The output gear of a micro servo and one faster gear turn on this fixed shaft, which is held at its foot only. From the floor of its seat, a blind plastic hole 1.985 mm across and 5.8 mm deep, the faster gear has its underside at 7.1 mm and a 1.34 mm bore, which flares to 1.69 mm over its lowest 0.3 mm. The output gear has a blind 1.34 mm bore, which closes in a 45° cone to a flat floor 0.7 mm across; cone and floor must both rest on the shaft's end, with the floor at 13.9 mm. A neighbouring wheel of 4.8 mm radius, centred 6.0 mm away, sweeps past between 6.0 and 6.8 mm. At stall the output gear pushes sideways with 35 N at 12.75 mm, and a thumb can press down with 40 N. Make 300,000 a year.

A free-standing shaft this thin is governed by bending. At the shoulder the stall load gives 35 × 5.65 = 198 N mm, and on 1.3 mm that is 917 MPa. Soft steel would stay bent, so I choose 420 stainless, hardened to a yield of about 1,400 MPa, with a 0.15 mm radius in the corner.

The foot is 2.0 mm thick up to 7.1 mm, where its shoulder carries the faster gear. It passes the neighbouring wheel with 6.0 - 4.8 - 1.0 = 0.2 mm to spare. A straight knurl, 5.5 mm long, grips the seat.

The journal is extruded from wire in a header, then shoulder, journal and point are ground in one plunge, which keeps them true to each other. The end takes the thumb's push on its flat and its cone together, at 40 / 1.33 mm² = 30 MPa.

The part in CadQuery (millimetres):

```python
"""Pivot shaft. Gear 2, the faster gear, stands on the shoulder and the output gear on the end.

The part stands on z = 0, the floor of its seat; GEAR_1_Z, GEAR_2_Z, SHAFT_Z and SHAFT_TOP are heights over the underside of the servo's case, 10 mm lower.
"""

import cadquery as cq

LEAD_IN = 0.3
WHEEL_FACES = [0.8, 1.0, 2.0, 4.1]
END_FLOAT = 0.15
GEAR_1_Z = 16.0
GEAR_2_Z = GEAR_1_Z + WHEEL_FACES[0] + 2 * END_FLOAT  # the wheels pass each other by twice the end float
SHAFT_D, SHAFT_FOOT_D, SHAFT_Z, SHAFT_TOP, SHAFT_ROOT_R = 1.3, 2.0, 10.0, 23.9, 0.15


def stepped_shaft(d, length, foot_d, foot_length, point=LEAD_IN):
    """A ground journal on a foot of the wire's size, pointed at both ends; the foot's knurl is drawn at its mean diameter"""
    return (
        cq.Workplane("XY")
        .circle(foot_d / 2)
        .extrude(foot_length)
        .faces(">Z")
        .workplane()
        .circle(d / 2)
        .extrude(length - foot_length)
        .faces("<Z")
        .edges()
        .chamfer(LEAD_IN)
        .faces(">Z")
        .edges()
        .chamfer(point)
    )


shoulder = GEAR_2_Z - SHAFT_Z
shaft = stepped_shaft(SHAFT_D, SHAFT_TOP - SHAFT_Z, SHAFT_FOOT_D, shoulder)

# the lower of the two edges of the journal's own radius is its root
result = shaft.edges(cq.selectors.RadiusNthSelector(1)).edges("<Z").fillet(SHAFT_ROOT_R)
```
